Behind a terminal block, thirteen steel nuts sit in open pockets, twelve of them live at up to 600 V. Right behind them is an earthed steel bridge. Design the insulation that goes between; 20,000 a year.

Datum: the meter's centre. The block's back is 211 x 122 mm with 6 mm corners, centred 4 mm below the datum. On one side a bay for the neutral bar, 43 high and level with the datum, cuts in to 36 from the centreline. The nuts stop 0.5 mm short of the block's back, and the outermost live ones reach 54.7 from the centreline. The bridge's flat top is 118 wide and 162 long, centred on the block, so six of the live nuts lie past its ends. Four M5 screws pass through at 68 up and 76 down, ±24.3 to the sides.

Surface distance from live metal to earth must be at least 12.7 mm. The material must not feed a flame.

Flat film is enough, since block and bridge clamp it between them: 0.8 mm flame-retardant polycarbonate, cut on a steel-rule die. It also shuts the pockets, so the nuts can't fall out. Past each end of the bridge 27.5 mm of film stands free, but the three 5 g nuts there bend it by less than 0.1 mm.

The outline follows the block but stands out 3 mm past its outer edges. Counting from the outermost nut at 54.7 to the film's edge at 64, through its thickness and back to the bridge's side at 59, the path is 9.3 + 0.8 + 5 = 15 mm. Cut flush with the block, the same cautious count gives only 9 mm.

In the neutral bar's bay the film keeps to the block's edge, because the bar's foot must sit there metal to metal on the bridge. Four 5.5 mm holes pass the block's screws.

The model, in CadQuery:

```python
"""Liner. The origin is at the meter's centre, on the bridge's top; X points up, Z away from the bridge."""

import cadquery as cq

BOTH = (1, -1)
M5_CLEAR = 5.5
BLADES = 73  # ANSI C12.7 form 16S: upright blades 19 x 2.4
PITCH = BLADES / 3
LINE, LOAD = BOTH
LUG_AT = {LINE: 39, LOAD: 47}  # from the meter's jaws to the cable lugs, above and below; the block is centred between the lugs
NUT_L = 19
PIN_ROOM = 3
LUG_L = NUT_L + PIN_ROOM
BAR_L = LUG_L + NUT_L
BAR_SIDE = 74
BAR_FOOT = 37
LINER_T = 0.8
LINER_LAP = 3  # the liner stands out past the block, for creepage from the live nuts to earth
BLOCK_L = 211
BLOCK_W = 122
WALL = 3
BLOCK_MID = (LUG_AT[LINE] - LUG_AT[LOAD]) / 2
WELLS = [(BLOCK_MID + r * 72, s * PITCH) for r in BOTH for s in BOTH]


def block_plate(thickness, lap=0):
    """It has a bay for the neutral bar's foot."""
    plate = (
        cq.Workplane("XY")
        .center(BLOCK_MID, 0)
        .rect(BLOCK_L + 2 * lap, BLOCK_W + 2 * lap)
        .extrude(thickness)
        .edges("|Z")
        .fillet(2 * WALL + lap)
    )
    bay = (
        cq.Workplane("XY")
        .center(0, BAR_SIDE)
        .rect(BAR_L + 2, 2 * (BAR_FOOT + 1))
        .extrude(thickness)
        .edges("|Z")
        .fillet(1)
    )
    return plate.cut(bay)


liner = (
    block_plate(LINER_T, lap=LINER_LAP)
    .faces(">Z")
    .workplane(origin=(0, 0, 0))
    .pushPoints(WELLS)
    .hole(M5_CLEAR)
)

result = liner
```
